Drive pinion wanted for a sliding arm. The motor's shaft is 5 mm in diameter with a flat 2 mm from its axis, and stands 14 mm out of the motor's seat. Take that seat and the shaft's axis as datum. The steel rack has module 0.8 and 20° teeth; it lies between 6 and 14 mm above the seat, with its pitch line 6.8 mm from the axis.

The arm needs 28 N in steady work and 70 N at peak, in both directions, at 250 mm/s. Play should be small but never nil, since rack and shaft are placed by drilled holes. The pinion must come off the shaft for service. It runs indoors with a touch of grease. Yearly need: 500.

A pitch radius of 6.8 mm at module 0.8 means 17 teeth, about the fewest that 20° teeth allow without undercut.

The peak of 70 N on an 8 mm face gives a root stress of 70 / (8 × 0.8 × 0.3) = 36 MPa. Brass C360 bears that easily, runs well on steel and turns fast, so I see no need for a steel pinion. It is turned and reamed in one chucking and hobbed on its bore, which keeps the teeth true to the shaft.

Below the teeth is a hub, 11 mm across and 5.5 high, with an M3 set screw for the shaft's flat. With 0.5 mm under the hub, the teeth stand level with the rack and the whole pinion sits on the shaft. Each tooth is 0.06 mm thinner than nominal, for play.

CAD program (FreeCAD, mm):

```python
"""Pinion. z = 0 is the hub's underside, 0.5 above the motor's seat."""

import math
import FreeCAD as App
import Part
from FreeCAD import Vector

shaft_d = 5
module, pinion_teeth, pinion_hub, pinion_face, backlash = 0.8, 17, 5.5, 8, 0.06
pinion_r = module * pinion_teeth / 2
UP = Vector(0, 0, 1)
LEFT = Vector(-1, 0, 0)


def reamed(shape, point, into, d, depth, lead=0.3):
    bore = Part.makeCylinder(d / 2, depth, point, into)
    funnel = Part.makeCone(d / 2 + lead, 0, d / 2 + lead, point, into)
    return shape.cut(bore).cut(funnel)


def make_pinion():
    pressure = math.radians(20)
    base, tip, root = pinion_r * math.cos(pressure), pinion_r + module, pinion_r - 1.25 * module

    def involute(r):
        return math.tan(math.acos(base / r)) - math.acos(base / r)

    def half(r):
        return (math.pi * module - 2 * backlash) / (4 * pinion_r) + involute(pinion_r) - involute(max(r, base))

    def polar(r, angle):
        return Vector(r * math.cos(angle), r * math.sin(angle), pinion_hub)

    def spline(points):
        curve = Part.BSplineCurve()
        curve.interpolate(points)
        return curve.toShape()

    radii = [base + (tip - base) * (k / 4) ** 2 for k in range(5)]
    right = [polar(r, -half(r)) for r in radii]
    left = [polar(r, half(r)) for r in radii]
    feet = [polar(root - 0.2, s * half(base)) for s in (-1, 1)]
    outline = Part.Wire([
        spline(right),
        Part.Arc(right[-1], polar(tip, 0), left[-1]).toShape(),
        spline(left),
        Part.makeLine(left[0], feet[1]),
        Part.makeLine(feet[1], feet[0]),
        Part.makeLine(feet[0], right[0]),
    ])
    tooth = Part.Face(outline).extrude(UP * pinion_face)
    teeth = [tooth.rotated(Vector(0, 0, 0), UP, k * 360 / pinion_teeth) for k in range(pinion_teeth)]

    core = Part.makeCylinder(root, pinion_face, Vector(0, 0, pinion_hub))
    hub = Part.makeCylinder(11 / 2, pinion_hub)
    part = core.multiFuse(teeth + [hub]).removeSplitter()

    part = reamed(part, Vector(0, 0, 0), UP, shaft_d, pinion_hub + pinion_face)
    return part.cut(Part.makeCylinder(3 / 2, 6, Vector(6, 0, pinion_hub / 2), LEFT))


result = make_pinion()
Part.show(result)
```
